- Connects a reducer's output to the wrist housing of a welding robot, so the wrist swings with it. Datum: output face, x 0, on the swing axis; x points to the wrist.
- Reducer: output disc Ø54, 3 mm proud of its housing, twelve M3 threads on 40 mm. Its Ø24 hollow shaft stands out 1 mm further and turns fast.
- A fixed housing face, Ø100, lies at x -4.
- Wrist housing: foot 116 x 88 mm on a plane at x 8, y ±58, z -34 to 54; six M5 at y ±50, z -25, 9 and 43; two 5 mm pins at (50, -8) and (-50, 26).
- A 14 / 12 mm guard tube for a cable with 10 mm plugs comes through the reducer and must stand square.
- An 8 mm stop pin at y 0, z 37.5 reaches back to the reducer.
- Peak torque 34 N m. One per robot, 400 a year.

Between the output face and the wrist there are 8 mm, and behind the face only 3 mm to the reducer's housing. A plate milled from 6061, 10 mm thick, uses that room: 8 mm in front and a 2 mm rim behind, which leaves 1 mm to that housing.

The rim forms a Ø54.04 register that centres the plate on the output disc. Twelve M3 screws hold it. At 34 N m each has 34 / (12 × 0.02) = 142 N to hold by friction. Their heads sink 3.5 mm, so the wrist's foot can lie flat over them.

A Ø26 recess, 2 mm deep, clears the fast hollow shaft. Beyond it the guard tube has a Ø14.1 seat, 5 mm deep, ending on a shoulder. The tube's faced end stands on that shoulder, which sets it square, and a 12 mm hole lets the plugs through. Register and tube seat are cut in one set-up. The stop pin sits in a reamed press hole; peak torque loads it with 34 / 0.0375 = 910 N.

CAD program (CadQuery, mm):

```python
"""Bend plate. The reducer's output face, x 0 in the brief, lies at x -51 here, and the wrist's foot at x -43; y and z are the same."""

import cadquery as cq

WRIST_OFFSET = 95
LEAD_IN = 0.4
LIGHT_PRESS = 0.02
CLEAR = {3: 3.4, 4: 4.5, 5: 5.5, 6: 6.6, 8: 9, 10: 11}

BEND_SEAT_X = 24
BEND_OUTPUT_X = BEND_SEAT_X + 20
SHIELD_X = -19.5
FOOT_X = -43
FOOT_Y = 58
FOOT_Z = (-34, 54)
FOOT_SCREWS = [(y, z) for y in (50, -50) for z in (-25, 9, 43)]
BEND_PLATE_X, BEND_OUTPUT_D, BEND_GUARD_D, GUARD_WALL = BEND_OUTPUT_X - WRIST_OFFSET, 54, 14, 1
BEND_GUARD, GUARD_SEAT_D = (SHIELD_X - 2 - WRIST_OFFSET, FOOT_X - 1), BEND_GUARD_D + 0.1  # its faced end stands square on a shoulder in the plate
BEND_STOP_R = 37.5
BEND_STOP_PIN_D = 8
FOOT_DOWELS = [(50, -8), (-50, 26)]
FOOT_DOWEL_D = 5

plate = (
    cq.Workplane("YZ", origin=(BEND_PLATE_X - 2, 0, sum(FOOT_Z) / 2))
    .rect(2 * FOOT_Y, FOOT_Z[1] - FOOT_Z[0])
    .extrude(FOOT_X - BEND_PLATE_X + 2)
    .edges("|X")
    .fillet(8)
)

# The stepped bore, as (x, radius): output seat, relief, guard seat and lead
output_r = (BEND_OUTPUT_D + 0.04) / 2
guard_r = GUARD_SEAT_D / 2
lead_r = BEND_GUARD_D / 2 - GUARD_WALL
bore = (
    cq.Workplane("XY")
    .polyline([
        (BEND_PLATE_X - 2, 0),
        (BEND_PLATE_X - 2, output_r + LEAD_IN),
        (BEND_PLATE_X - 2 + LEAD_IN, output_r),
        (BEND_PLATE_X, output_r),
        (BEND_PLATE_X, 13),
        (BEND_PLATE_X + 2, 13),
        (BEND_PLATE_X + 2, guard_r + LEAD_IN),
        (BEND_PLATE_X + 2 + LEAD_IN, guard_r),
        (BEND_GUARD[1], guard_r),
        (BEND_GUARD[1], lead_r),
        (FOOT_X, lead_r),
        (FOOT_X, 0),
    ])
    .close()
    .revolve(360, (0, 0, 0), (1, 0, 0))
)
plate = plate.cut(bore)

foot = cq.Workplane("YZ", origin=(FOOT_X, 0, 0))
plate = plate.copyWorkplane(foot).polarArray(20, 0, 360, 12).cboreHole(CLEAR[3], 6.2, 3.5)
plate = plate.copyWorkplane(foot).pushPoints(FOOT_SCREWS).hole(5)
plate = plate.copyWorkplane(foot).pushPoints([(0, BEND_STOP_R)]).hole(BEND_STOP_PIN_D - LIGHT_PRESS)
plate = plate.copyWorkplane(foot).pushPoints(FOOT_DOWELS).hole(FOOT_DOWEL_D)

result = plate
```
